Two yokes at opposite ends of a pump must move as one. Your rod runs between them, parallel to the pump's axis, with a twin on the other side.

Measured from mid-length, the yokes' inner faces are 143.05 mm away at each end. The yokes are 9.53 mm thick with 5.5 mm holes, and screws come in from outside. The rod slides in two composite bushes, bore 8 mm and 8 mm long, whose inner ends lie 107.5 mm from the middle. It travels up to 13.5 mm either way, about 180 strokes a minute without lubrication.

The worst load is 1.6 kN in compression. Someone has to tighten both end screws with the rod already in its bushes. The air may carry traces of acid.

The bushes set the diameter, so the question is whether 8 mm is stiff enough. Taken as pinned over its whole 286 mm, the rod buckles at π² x 193,000 x 199 / 286², or 4.6 kN. That is nearly three times the load, before counting the help of the bushes.

It is turned from 304 bar and ground to 7.98 mm, a running fit that suits the composite bushes. The small end chamfers let it enter them without scraping.

Each end is tapped M5, 13 mm deep, which leaves a 1.5 mm wall round the thread, or 1 mm at the flats. The end faces are the seats for the yokes, so the length of 286.1 mm fixes their distance.

Two flats, 7 mm across and 6 mm long, hold the rod while the screws are tightened. One end is enough. At full inward travel they're still 8 mm outside the bush, so they never cut its lining.

CAD program (OpenSCAD, mm):

```openscad
// Connecting rod.

$fn = 96;

STROKE = 27;  // between the stops, which only a missed signal reaches
PLATE_T = 6.35;
F7 = 0.02;
BOSS_AT = 123.2;
STOP_AT = BOSS_AT + PLATE_T;
YOKE_AT = STOP_AT + STROKE / 2;
ROD_D = 8;
ROD_TAP = 13;
ROD_DRILL = 16;
ROD_AF = 7;
ROD_FLAT = 6;
ROD_CHAMFER = 0.3;
eps = 0.01;

// A cylinder centred on the origin, chamfered at both ends.
module chamfered_rod(r, length, c) {
    h = length / 2;
    rotate_extrude()
        polygon([
            [0, -h], [r - c, -h], [r, -h + c],
            [r, h - c], [r - c, h], [0, h]
        ]);
}

// Cutter of [diameter, depth] steps down from the origin.
module bore(steps) {
    for (s = steps)
        translate([0, 0, -s[1]])
            cylinder(d = s[0], h = s[1] + eps);
}

// Cutter for flats that reach down from top.
module spanner_flats(across, top, length, count = 2) {
    for (i = [0 : count - 1])
        rotate([0, 0, i * 360 / count])
            translate([across / 2, -across, top - length])
                cube([across, 2 * across, length + eps]);
}

difference() {
    chamfered_rod((ROD_D - F7) / 2, 2 * YOKE_AT, ROD_CHAMFER);
    for (a = [0, 180])
        rotate([0, a, 0])
            translate([0, 0, YOKE_AT])
                bore([[5, ROD_TAP], [4.2, ROD_DRILL]]);
    spanner_flats(ROD_AF, YOKE_AT, ROD_FLAT);
}
```
